Background: the sealed connector box on a welding robot's base has a small opening on top, through which a fitter reaches the inner earth screw. It needs a cover.

Requirements, from the middle of the opening:
- The opening is 60 x 68 mm in an unmachined cast face.
- Four M5 threads stand on a rectangle of 80 x 88.
- A foam gasket, 3 thick and squeezed to 2, lies between; it will be cut to the cover's outline.
- The flat face ends at 57 either way along the short side, and at 59 on one long end. A lifting eye needs the room beyond 80 on the other. At one corner of that end a cast lug stands on the face, from 53.6 outward along the short side and from 53 along the long one.
- IP54, weld spatter, an occasional boot.
- Opened only for inspection.

A flat plate is enough, because the foam takes up the unevenness of the cast face. I make it 104 x 112. That gives the gasket a rim 22 wide all round the opening and leaves 12 from each hole's centre to the edge, within the flat of the casting and 1.6 clear of its lug.

The sheet is 3 mm mild steel. The screws are at most 88 apart, so a plate of this thickness presses the foam evenly without ribs or a turned edge, and it bears a boot over a 60 mm opening.

It is laser-cut with its four holes of 5.5, and the corners get a radius of 4. At this size it goes through the tumbler, which breaks the edges for the fitter's hands and for the powder coat.

The model, in OpenSCAD:

```openscad
// Hatch.

$fn = 96;

clearance = 5.5; // M5
sheet = 3;
eps = 0.01;

hatch = [104, 112];
corner = 4;
hatch_screws = [for (x = [-40, 40], y = [-44, 44]) [x, y]];

module outline(size, r) {
    offset(r = r)
        square([size.x - 2 * r, size.y - 2 * r], center = true);
}

difference() {
    linear_extrude(height = sheet)
        outline(hatch, corner);
    for (spot = hatch_screws)
        translate([spot.x, spot.y, -eps])
            cylinder(d = clearance, h = sheet + 2 * eps);
}
```
